The drone stands on four legs that lean inward by 22°, and its tank hangs from them. One pattern must serve all four positions: 400 a year.

Positions run up the leg from the skid's axis. All clamps have 20 mm bores. The skid foot grips from 12 mm, its floor, to 38. The hub socket grips from 595 to its floor at 640, with an M3 screw from the outer side at 620. Between them sit a boom hinge and a boom clip, both on the two front legs only, and a tank hanger on every leg, each fixed in height and angle by a fore-and-aft screw at 115, 224 and 394. A cross bar to the opposite leg meets the axis at 144.

Hard landing: 328 N up at the skid, 145 N inward at the bar, and the tank's 180 N down, 32 mm inboard of the axis at 387. Clamps are aluminium and nylon; salty spray wets everything.

The landing load is upright but the leg leans, so it bends. The worst place is just above the hanger: 328 × 0.145 − 145 × 0.225 + 180 × 0.032 = 21 N m.

I use phenolic laminate tube, which doesn't corrode the aluminium clamps as carbon can. It is 19.9 mm outside, to slide into the 20 mm bores, and 17 mm inside. Its section modulus is 362 mm³, so the landing gives 58 MPa, to be proved by a drop test. It is sawn to 628 mm, which fills the space between the two floors.

The 3.2 mm holes for hinge, clip and hanger run fore and aft. The leg bends sideways, so they lie on its neutral sides and cost little strength. Every leg gets all of them, plus a spare one at 70, so there is only one part to stock. The hub screw's hole goes through the outer wall only.

The part in build123d (millimetres):

```python
"""Leg. z runs up it from its lower end, which lies 12 above the skid's axis; +x is its outer side."""

from collections import namedtuple
from build123d import *

TUBE_D, TUBE_WALL = 20, 1.5  # legs, skids, cross bars and booms
TUBE_PLAY = 0.1
LEG_FROM, LEG_TO = 12, 640
HINGE_S = 120
CRADLE_S = 224
HANGER_S = 387
LEG_PIN_S = 620
LEG_SPARE_S = 70
HANGER_H = 14
FORK_LOW = -18
FORK_TOP = 8
CUT = Mode.SUBTRACT
X = Vector(1, 0, 0)
Y = Vector(0, 1, 0)
Bore = namedtuple("Bore", "at along d depth kind blind", defaults=("drill", False))


def drilled(bores):
    add([Solid.make_cylinder(b.d / 2, b.depth, Plane(b.at, z_dir=b.along)) for b in bores], mode=CUT)


def cut_tube(d, wall, length, bores=()):
    with BuildPart() as tube:
        with BuildSketch():
            Circle(d / 2)
            Circle(d / 2 - wall, mode=CUT)
        extrude(amount=length)
        if bores:
            drilled(bores)
    return tube.part


ARM_PIN_D = 3.2
FORK_PINCH_Z = (FORK_LOW + FORK_TOP) / 2
LEG_BORES = ([Bore((TUBE_D / 2, 0, LEG_PIN_S - LEG_FROM), -X, ARM_PIN_D, 3)]
             + [Bore((0, -TUBE_D / 2, s - LEG_FROM), Y, ARM_PIN_D, TUBE_D) for s in (LEG_SPARE_S, HINGE_S + FORK_PINCH_Z, CRADLE_S, HANGER_S + HANGER_H / 2)])
d = TUBE_D
wall = TUBE_WALL
length = LEG_TO - LEG_FROM
bores = LEG_BORES

result = cut_tube(d - TUBE_PLAY, wall - TUBE_PLAY / 2, length, bores)
```
